- Takes 250 A from a cable lug to one blade of a plug-in fuse link, and grips the blade.
- Datum: x = 0 at the clip's inner end, toward the terminal; z = 0 on the insulator; y = 0 on the centreline.
- Blade: 6 mm thick, 20 mm high, pushed down from above with up to 175 N; it ends at x = 27.5. The link's body ends at x = -2.5. Opening at rest 3 to 5 mm.
- Terminal: M10 bolt at x = 47.5, tightened to 32 N m.
- Held from below by two ST4.8 tapping screws at x = 7.5 and 27.5.
- A steel spring of 3.6 mm wire presses the clip's two sides together with about 150 N each, at x = 8, z = 32. Its back lies across the foot at x = 12.9 and must not slide toward the terminal.
- A cable may lift the terminal with 150 N.
- Room: 50 mm wide, 55 mm high.
- Warm, dry cabinet; 40,000 a year.

One piece of ETP copper avoids a joint in the current's path. Jaws folded up from the foot's sides would neck it to about 10 mm, so I turn the whole 32 x 2.5 mm strip up, slit it 5 mm wide and twist each arm a quarter turn. The arms are 13.5 mm wide and the jaws 16, so the blank widens to 37 mm at the jaws. The least section carrying the full current, at the spring's 3 mm holes, is 65 mm²: 3.85 A/mm².

The jaws lean in 3 degrees to a 4.7 mm throat, so the blade bears there. Flares lead it in, and a corner turned in 1.5 mm under each jaw stops it at z = 27.

A lanced lug, 2.5 mm wide, stands behind the spring's back. The screws cut their thread in 4 mm holes; the torque puts up to 1,600 N on each. Lifting the terminal bends the foot at the outer one: 150 x 20 / 29.2 = 103 MPa.

The volume pays for blanking and press tools. The strip is quarter-hard for the foot's sake, but its 25% elongation is too little for the twist: in 20 mm of height an arm's outer edge runs 29.7 mm, 48% more than its inner one. Blanked 23 mm long there, the arm still stretches 29% outside and is upset 13% inside. So the arms must be annealed over the twist's length, to at least 35% elongation, before they are twisted; the twist hardens them again. The stretch peaks at mid-height, so trial blanks must be twisted before the press tools are made. The slit's end is round to spread the strain, and the faces are silver plated.

The part in build123d (millimetres):

```python
"""Contact."""

from math import cos, hypot, pi, radians, sin, tan
from build123d import *

TERMINAL_CENTRES = 175
CLIP_SPACING = 80
JAW_GAP = 4.7  # at the throat, at rest; the blades are 6 thick
BLOCK_X = 57.5
STRIP_T, STRIP_W, BEND_R = 2.5, 32, 2
FOOT_L, TAB_R, BOLT_HOLE_D = 60, 3, 10.5
SCREW_PITCH, PILOT_D = 20, 4
SCREWS = [(s * SCREW_PITCH / 2, 0) for s in (-1, 1)]
TWIST_Z, TWIST_H, TWIST_STEPS = 7, 20, 10
SLIT_W, JAW_W, JAW_L = 5, 16, 12
JAW_LEAN, JAW_LEAN_R = 3, 40  # the jaws close toward the throat, so that even a blade of 6.2 bears only there
LEDGE_L, LEDGE_W = 4, 1.5  # a corner under each jaw, lanced and turned in: the blade's seat, 20 under the tips
FLARE_ANGLE, FLARE_L, FLARE_R = 28, 4.5, 4
SEAT_D, SEAT_Z = 3, 32  # holes for the spring's tips
LUG_W, LUG_H, LUG_RISE, LUG_FLAT = 2.5, 3, 45, 1  # a lanced tongue, one thickness wide
WIRE_D = 3.6
CONTACT_X, BOLT_X = CLIP_SPACING / 2, TERMINAL_CENTRES / 2
SLIT_Y = (SLIT_W + STRIP_T) / 2  # the line that an arm turns about, at the foot of the twist, and at its head
JAW_Y = (JAW_GAP + STRIP_T) / 2 + JAW_L * sin(radians(JAW_LEAN)) + JAW_LEAN_R * (1 - cos(radians(JAW_LEAN)))
JAW_Z = TWIST_Z + TWIST_H
SPRING_X = 12.9
LUG_RUN = LUG_H / tan(radians(LUG_RISE)) + (2 * BEND_R + STRIP_T) * tan(radians(LUG_RISE / 2)) + LUG_FLAT
LUG_X = SPRING_X + WIRE_D / 2 + LUG_RUN  # its root
FOOT_HOLES = [(BOLT_X - CONTACT_X, BOLT_HOLE_D), *[(BLOCK_X - CONTACT_X + x, PILOT_D) for x, _ in SCREWS]]


def twist_flanks(step):
    """Where a level cut meets the two faces of an arm, whose strip turns a quarter turn about its edge at the slit.
    Toward the top that edge lags behind, and so stands in under the blade as its ledge."""
    rise = step / TWIST_STEPS
    share = (1 - cos(pi * rise)) / 2
    rate = pi**2 / 4 / TWIST_H * sin(pi * rise)  # radians a millimetre
    inner = -STRIP_T / 2 * (1 - sin(pi * share) / 2)
    outer = (STRIP_W / 2 - SLIT_Y) * (1 - share**2) + (JAW_W - STRIP_T / 2) * share**2
    pivot = Vector(STRIP_T / 2, SLIT_Y + (JAW_Y - SLIT_Y) * share)
    across = ((inner, LEDGE_W * rise**8), (inner + LEDGE_L, 0), ((inner + LEDGE_L + outer) / 2, 0), (outer, 0))
    return [[pivot + Vector(side * STRIP_T / 2 * hypot(1, r * rate) + lag, r).rotate(Axis.Z, -90 * share) for r, lag in across]
            for side in (-1, 1)]


def twist_plane(step):
    return Plane.XY.offset(TWIST_Z + TWIST_H * step / TWIST_STEPS)


def jaw_line(out=0, flare_l=FLARE_L):
    """A jaw seen from the terminal, so far outside the middle of its strip: flat, then the flare that leads the blade in."""
    with BuildLine(mode=Mode.PRIVATE) as line:
        root = JernArc((JAW_Y + out, JAW_Z), (0, 1), JAW_LEAN_R + out, JAW_LEAN)
        flat = PolarLine(root @ 1, JAW_L, direction=root % 1)
        throat = JernArc(flat @ 1, flat % 1, BEND_R + STRIP_T / 2 - out, -JAW_LEAN - FLARE_ANGLE)
        PolarLine(throat @ 1, flare_l, direction=throat % 1)
    return line.wire()


def lug_line():
    """The middle of the lug from its root: it steps up out of the foot and runs on flat to the spring."""
    radius, rise = BEND_R + STRIP_T / 2, radians(LUG_RISE)
    with BuildLine(mode=Mode.PRIVATE) as line:
        root = JernArc((LUG_X, STRIP_T / 2), (-1, 0), radius, -LUG_RISE)
        ramp = PolarLine(root @ 1, (LUG_H - 2 * radius * (1 - cos(rise))) / sin(rise), direction=root % 1)
        crest = JernArc(ramp @ 1, ramp % 1, radius, LUG_RISE)
        PolarLine(crest @ 1, LUG_FLAT, direction=crest % 1)
    return line.wire()


jaw, tongue = jaw_line(), lug_line()
with BuildPart() as contact:
    with BuildSketch(Plane.YZ):
        trace(jaw, line_width=STRIP_T)
    extrude(amount=JAW_W)
    fillet(contact.faces().sort_by(Axis.Z)[-1].edges().sort_by(SortBy.LENGTH)[:2], FLARE_R)
    # The jaw's twisted shoulder, with the blade's ledge
    for step in range(TWIST_STEPS + 1):
        back, front = twist_flanks(step)
        with BuildSketch(twist_plane(step)):
            with BuildLine():
                Spline(back[1:])
                Line(back[-1], front[-1])
                Spline(front[:0:-1])
                Polyline(front[1], front[0], back[0], back[1])
            make_face()
    loft()
    mirror(about=Plane.XZ)
    # Foot and upright
    with BuildSketch(Plane.XZ) as angle:
        Polygon((0, 0), (FOOT_L, 0), (FOOT_L, STRIP_T), (STRIP_T, STRIP_T), (STRIP_T, TWIST_Z), (0, TWIST_Z), align=None)
        fillet(angle.vertices().sort_by_distance((STRIP_T, STRIP_T))[0], BEND_R)
        fillet(angle.vertices().sort_by_distance((0, 0))[0], BEND_R + STRIP_T)
    extrude(amount=STRIP_W / 2, both=True)
    fillet(contact.edges().filter_by(Axis.Z).group_by(Axis.X)[-1], TAB_R)
    with BuildSketch(Plane.YZ):  # the slit's round end
        with Locations((0, TWIST_Z)):
            Circle(SLIT_W / 2)
        Rectangle(STRIP_W, 2 * TWIST_Z, mode=Mode.INTERSECT)
    extrude(amount=STRIP_T, mode=Mode.SUBTRACT)
    # Holes for the bolt, the screws and the spring's tips
    for x, d in FOOT_HOLES:
        with Locations((x, 0, STRIP_T)):
            Hole(d / 2, STRIP_T)
    with Locations(Location((JAW_W / 2, 0, SEAT_Z), (90, 0, 0))):
        Hole(SEAT_D / 2)
    # The lug that keeps the spring's back from swinging out, and the slot that it is lanced from
    with Locations((LUG_X, 0)):
        Box(tongue.length, LUG_W, STRIP_T, align=(Align.MAX, Align.CENTER, Align.MIN), mode=Mode.SUBTRACT)
    with BuildSketch(Plane.XZ):
        trace(tongue, line_width=STRIP_T)
    extrude(amount=LUG_W / 2, both=True)

result = contact.part
```
